For a small pressure controller we need the block that joins two cartridge valves, a sensor and three tubes. The inlet valve admits gas to the outlet, the vent valve releases it, and the sensor reads the outlet. Pressure is up to 7 bar.

Datum: x from the middle, y = 0 at the back plate's rear face with forward negative, z = 0 at the block's underside.

- Back plate, 2 mm thick: M3 x 8 screws at x = ±13, z = 10.
- M5 face-seal fittings enter from behind: outlet at x = 0, z = 10; supply at x = 0, z = 21; vent at x = 10, z = 21.
- The front fills a housing opening 38.6 mm wide, from z = -0.3 to 35.3, flush at y = -60.
- Valves: M10 x 1, in cavities 9 mm across and 18 deep, with ports at the side and the bottom. Their bodies are 14 mm across and stand on top.
- Sensor: 1/4-28 flat-bottom port, also on top.
- 75 a year.

Drilled passages in one block replace hoses and their joints. I mill it from 6061-T6, 38 x 58 x 35 mm, and anodise it.

Valves and sensor stand in a row from back to front, at y = -17, -32 and -49. The valves' 15 mm pitch leaves 1 mm between their 14 mm bodies. A 3 mm hole under each of the three drops to z = 10. There one 4.2 mm gallery from the outlet port joins them all, so the sensor always reads the outlet.

The supply port runs straight into the side of the inlet valve's cavity. The vent valve sits behind that cavity as seen from the back, so its port runs past at x = 10 with 3.4 mm of wall. A 3 mm cross hole from the right side links the two, and a 5 mm expander plug shuts its mouth. It is the only plug in the block.

At 7 bar a valve is pushed out with 0.7 x 79 = 55 N, which is little for its M10 thread. The front also has a shallow round-ended notch, 8 mm wide.

CAD program (CadQuery, mm):

```python
"""Gas manifold."""

import cadquery as cq

PORT = 6.35  # 1/4-28 UNF fluid port with a flat bottom
PITCH = {3: 0.5}
CORE = {3: 2.5, 5: 4.2, PORT: 5.5, 10: 9}
PORT_THREAD = 6
PORT_DEPTH = 7.5
SHELF_T = 2
MODULE_D = 60
MANIFOLD_W = 38
MANIFOLD_H = 35
MANIFOLD_TOPS, GALLERY_Z, SUPPLY_Z, MANIFOLD_SCREW_X = (-49, -32, -17), 10, 21, 13  # sensor, vent valve and inlet valve
MANIFOLD_NOTCH = (-10, 14, 8, 2.5)  # in its face: x and z of the round end, width and depth
VENT_X = 10
GALLERY_PLUG_L = 5.5
BOTH = (-1, 1)

GAS_PORTS = [(0, GALLERY_Z), (0, SUPPLY_Z), (VENT_X, SUPPLY_Z)]  # outlet, supply and vent: M5, for fittings that seal on the face
VALVE_SEAT, VALVE_THREAD = 18, 9  # depth of a proportional valve's cavity, and of its M10 x 1 thread


def top_holes(d, points, depth):
    """Holes whose mouths lie at the points of the top face."""
    return cq.Workplane("XY", origin=(0, 0, MANIFOLD_H)).pushPoints(points).circle(d / 2).extrude(-depth)


def back_holes(d, points, depth):
    """Holes whose mouths lie at the points (x, z) of the back face."""
    return cq.Workplane("XZ", origin=(0, -SHELF_T, 0)).pushPoints(points).circle(d / 2).extrude(depth)


def plugged_gallery(y, z):
    """A cross hole, and the seat of the plug that shuts it."""
    mouth = MANIFOLD_W / 2
    seat = mouth - GALLERY_PLUG_L
    return (
        cq.Workplane("XY", origin=(0, y, z))
        .polyline([(0, 0), (mouth, 0), (mouth, 2.5), (seat, 2.5), (seat - 0.6, 1.5), (0, 1.5)])
        .close()
        .revolve(360, (0, 0, 0), (1, 0, 0))
    )


def make_gas_manifold():
    sensor, vent, inlet = [(0, y) for y in MANIFOLD_TOPS]
    manifold = (
        cq.Workplane("XY", origin=(0, -(MODULE_D + SHELF_T) / 2, 0))
        .box(MANIFOLD_W, MODULE_D - SHELF_T, MANIFOLD_H, centered=(True, True, False))
        .edges("|Z")
        .fillet(1)
        .cut(top_holes(10, [vent, inlet], VALVE_THREAD))
        .cut(top_holes(CORE[10], [vent, inlet], VALVE_SEAT))
        .cut(top_holes(PORT, [sensor], PORT_THREAD))
        .cut(top_holes(CORE[PORT], [sensor], PORT_DEPTH))
        .cut(top_holes(3, [sensor, vent, inlet], MANIFOLD_H - GALLERY_Z))
    )
    for port, end in zip(GAS_PORTS, (sensor[1] - 2.5, inlet[1], vent[1] - 2.5)):
        manifold = manifold.cut(back_holes(5, [port], 5.5)).cut(back_holes(CORE[5], [port], -end - SHELF_T))
    manifold = manifold.cut(plugged_gallery(vent[1], SUPPLY_Z))  # from the vent valve to its port

    # Blind threads, drilled three pitches deeper
    screws = [(s * MANIFOLD_SCREW_X, GALLERY_Z) for s in BOTH]
    manifold = manifold.cut(back_holes(3, screws, 7.5)).cut(back_holes(CORE[3], screws, 7.5 + 3 * PITCH[3]))

    x, z, width, depth = MANIFOLD_NOTCH
    notch = (
        cq.Workplane("XY", origin=(x, depth / 2 - MODULE_D, 0))
        .box(width, depth, 2 * z + width)
        .edges("|Y")
        .fillet(width / 2 - 0.01)
    )
    return manifold.cut(notch)


result = make_gas_manifold()
```
